- Fills the gap between a spherical bearing and the actuator end beside it, on a common cross pin. There is one on each side of four bearings: 16 a year.
- Datum: the bearing's centre, along the pin.
- Pin: 9.97 mm across.
- Ball: its flat face is 4.5 mm from the datum and 13.2 mm across.
- The bearing's housing has its face at the same 4.5 mm. Its opening is 17 mm across on the tighter side. The housing tilts several degrees against the pin and must not touch the spacer.
- Actuator end: a flat face 11 mm from the datum, 12.6 mm wide, with the pin's hole 10.6 mm across at its mouth. On both sides of the flat the end curves away from the spacer.
- End screws clamp the whole stack with 6 kN.

Ball and actuator end are 11 − 4.5 = 6.5 mm apart, which is the length. The rest of the shape comes from the tilting housing.

A plain 17 mm collar would lie against the rim of the housing's opening and block the tilt. So the spacer starts at 13 mm, just inside the ball's flat, and widens to 17 mm over 2.5 mm. The housing can then tilt more than 9° before it touches. The last 4 mm stay cylindrical and give the actuator end a broad face. It overhangs the 12.6 mm flat by 2.2 mm on each side; some 100 mm² bear, at 60 MPa.

The small end is the tightest place: between 13 mm and the 10.1 mm bore there are 53 mm², and 6 kN give 114 MPa. 6061-T6 carries that.

It is turned from bar in one chucking and anodised. The bore slides over the pin with 0.13 mm of play.

The part in FreeCAD (millimetres):

```python
"""Cone spacer. Z runs along the pin, away from the bearing; z = 0 is the small end, 4.5 mm from the bearing's centre."""

import FreeCAD as App
import Part
from FreeCAD import Vector

BALL_W = 9
MUSCLE_Y = 20
PLUG_W = 18
CONE_L, CONE_TIP, CONE_D, CONE_BORE, CONE_LAND = MUSCLE_Y - (PLUG_W + BALL_W) / 2, 13, 17, 10.1, 4


def lathe_face(profile):
    """A half section in XZ through (r, z)."""
    points = [Vector(r, 0, z) for r, z in profile]
    return Part.Face(Part.makePolygon(points + points[:1]))


def turn(profile):
    return lathe_face(profile).revolve(Vector(0, 0, 0), Vector(0, 0, 1), 360)


def cone_profile():
    return [(CONE_TIP / 2, 0), (CONE_D / 2, CONE_L - CONE_LAND), (CONE_D / 2, CONE_L)]


spacer = turn([(CONE_BORE / 2, 0), *cone_profile(), (CONE_BORE / 2, CONE_L)])

result = spacer
Part.show(result)
```
